Two jobs in one folding piece: opening food cans, and turning small slotted screws with a 0.5 x 3 mm tip to ISO 2380.

The piece swings out of a handle's butt on a 4.97 mm pivot. With the pivot as origin and the open tool along +x, a spring-loaded lever locks it from below: tooth tip at y = -5.2, from x = -2.25 to -0.45, one flank leaning 3° and the other 10°. Folded back half a turn, the tool must stay put under the same tooth. It is drawn out by a nail on the -y side. Other tools leave it 1.9 mm of width, and 45 mm of length is free.

The tip must bear 50 N pushed across it in the plane of the swing, toward shut. Kitchen acids, rain and salt are to be expected. Quantity: 30,000 a year.

Everything lies in one plane, so the piece is blanked from 1.9 mm 420 stainless, hardened and ground. That gives both a cutting edge and a tough driver tip.

The driver is at the far end, 40 mm out, where it reaches a screw: 3 mm wide, ground at 13° from both faces to 0.5 mm. The can blade stands on the +y side behind it, with its edge ground at 17.5° from one face. A hook nearer the pivot catches the can's rim, with about 6.8 mm between hook and blade.

Near the nail notch the section is about 4.4 mm high. With 50 N at the tip it sees 1200 / 6.1 mm³ = 200 MPa.

The tang's notch is 0.15 mm wider than the tooth, so the tooth goes in freely. The flanks close by only 7°: the tooth would touch both 1.2 mm deeper, but the notch's floor leaves it 0.4 mm. About 0.1 mm of play stays, which lets the open tool rock by about 1°, or 0.8 mm at the tip. A 6.5 mm round lets the tooth ride as the tool swings, and a shallow ramp holds the tool when folded.

The model, in CadQuery:

```python
"""Can opener."""

from math import radians, tan
import cadquery as cq

BLADE_T = 2.28
OPENER_T = 1.9
RUN_OUT = 0.5  # a bevel runs on so far past the ends of its edge
BORE = 5
CAM_R, TOOTH_Y, NOTCH_Y, TOOTH = 6.5, -5.2, -4.8, [(-2.4, 3), (-0.45, 10)]  # each flank: x at the tooth's tip, and its lean


def flank(side, y):
    x, lean = TOOTH[side]
    return x + (TOOTH_Y - y) * tan(radians(lean)), y


DETENT = [(4, 4.7, 10), (0.95, 4.7, 0.5), (-3.46, 7.3, 4.6), (-CAM_R, 1.62, CAM_R - 0.1)]
SHORT_TANG = [(12, 4), (9.5, 4, 3), *DETENT, (-CAM_R, -4.45, CAM_R - 0.02), flank(0, -6.07), (*flank(0, NOTCH_Y), 0.2), (*flank(1, NOTCH_Y), 0.2), (*flank(1, -7.3), 0.2)]
OPENER_TIP = 40
CAN_OPENER = [*SHORT_TANG, (12.9, -7.7, 0.6), (12.2, -5.1, 0.7), (14.2, -4.9, 3), (19, -7.1, 4), (OPENER_TIP, -3, 0.3), (OPENER_TIP, 0, 0.3), (37, 0.3), (33.6, 6, 8), (27.6, 6, 0.6),
              (28.3, -1.2, 1.5), (16.2, -1.7, 2), (16.2, 3.1, 2.2), (21.7, 2.2, 0.5), (19.8, 4.7, 2), (14, 4.6, 3)]  # ISO 2380: 0.5 x 3
OPENER_BEVELS = [([(38, 6.2), (26, 6)], 1.8, -17.5), *[([(OPENER_TIP, -5), (OPENER_TIP, 2)], OPENER_T / 2 + side * 0.25, side * 13) for side in (1, -1)]]


def outline(corners):
    """A closed profile from a sharp first corner; a corner's third number is its radius."""
    sketch = cq.Workplane("XY").moveTo(*corners[0])
    for before, corner, after in zip(corners, corners[1:], corners[2:] + corners[:1]):
        p = cq.Vector(*corner[:2])
        if len(corner) == 2:
            sketch = sketch.lineTo(p.x, p.y)
            continue
        a = (p - cq.Vector(*before[:2])).normalized()
        b = (cq.Vector(*after[:2]) - p).normalized()
        setback = corner[2] * tan(a.getAngle(b) / 2)
        start, end = p - a * setback, p + b * setback
        sketch = sketch.lineTo(start.x, start.y).tangentArcPoint((end.x, end.y), relative=False)
    return sketch.close()


def bevel(edge, z, angle):
    """What the wheel takes off: the metal lies left of the edge and rises from z."""
    start, end = [cq.Vector(*p, z) for p in edge]
    slope = tan(radians(angle))
    way = (end - start).normalized()
    inward = cq.Vector(0, 0, 1).cross(way)
    reach = BLADE_T / abs(slope)
    return (
        cq.Workplane(cq.Plane(origin=start - way * RUN_OUT, xDir=inward, normal=way))
        .polyline([(-0.3, -0.3 * slope), (reach, reach * slope), (-0.3, reach * slope)])
        .close()
        .extrude((end - start).Length + 2 * RUN_OUT)
    )


tool = outline(CAN_OPENER).moveTo(0, 0).circle(BORE / 2).extrude(OPENER_T)
for b in OPENER_BEVELS:
    tool = tool.cut(bevel(*b))

result = tool
```
